- Hinge pin for a small hand lever, one on each side of a module's nose: 200,000 a year.
- Datum: the side face of the nose, a zinc casting; distances outward along the pin, in mm.
- Inward, the casting is solid. A connector port passes 1.03 above the pin's axis.
- A 0.4 sliding plate lies at 0.25–0.65. Its window rides on the pin and is stopped by it: 30 N forward.
- The lever's 0.6 leg lies at 0.75–1.35, with a 1.6 hole. It must turn freely and stay on. It loads the pin with 15 N, backward.
- Nothing may stand out beyond 2.5.
- Fitted last, from outside, with no access from behind. Indoor air, 0 to 70 °C.

With no access from behind, the pin has to hold by being pushed in. It has a knurled shank, 1.28 over the knurl, for a 1.2 reamed hole. That hole leaves 0.43 of zinc below the port. The shank is 1.6 long.

The running part is thicker, 1.5, so its shoulder seats on the casting and sets the depth. It is 1.45 long, which leaves the lever 0.1 of end play. The press must stop once the shoulder seats: outside the knurl it bears on only 0.48 mm², and zinc yields at about 210 MPa, so some 100 N beyond what the knurl takes can start to sink it and use up that play. The 2.2 head covers the 1.6 hole by 0.3 all round and ends at 1.9.

The two loads oppose each other. Taking the worse alone, 15 N at 1.05 gives 16 N·mm, or about 93 MPa in a 1.2 shank. Stainless 304 carries that and needs no plating.

Plain steps on one axis suit cold heading from wire: one blow extrudes the shank, the next forms the head, and the knurl is rolled. Turning would waste most of the bar on such a small part.

The part in CadQuery (millimetres):

```python
"""Pivot pin. Its shoulder, at z = 0, seats on the side face of the nose, so that the lever (the bail) stays free under its head.
BLOCK_HALF (that face) and BAIL_X (the lever's inner face) count from the module's middle."""

import cadquery as cq

GAP = 0.1
BLOCK_HALF = 7.5
BAIL_SHEET = 0.6
BAIL_X = 8.25
PIVOT_D = 1.5
PIVOT_HEAD = 2.2
SHANK_D = 1.2
KNURL_D = 1.28
SHANK_L = 1.6
PIN_HEAD_H = 0.45


def pin_head(d, z):
    """The outline of a pin's head with broken edges, from z up to the axis."""
    return [(d / 2, z), (d / 2, z + PIN_HEAD_H - 0.15), (d / 2 - 0.15, z + PIN_HEAD_H), (0, z + PIN_HEAD_H)]


PIVOT_L = BAIL_X + BAIL_SHEET + GAP - BLOCK_HALF
PIVOT_PROFILE = [
    (0, -SHANK_L),
    (SHANK_D / 2 - 0.1, -SHANK_L),
    (KNURL_D / 2, 0.3 - SHANK_L),
    (KNURL_D / 2, 0),
    (PIVOT_D / 2, 0),
    (PIVOT_D / 2, PIVOT_L),
    *pin_head(PIVOT_HEAD, PIVOT_L),
]
profile = PIVOT_PROFILE

piece = cq.Workplane("XZ").polyline(profile).close().revolve(360, (0, 0, 0), (0, 1, 0))

result = piece
```
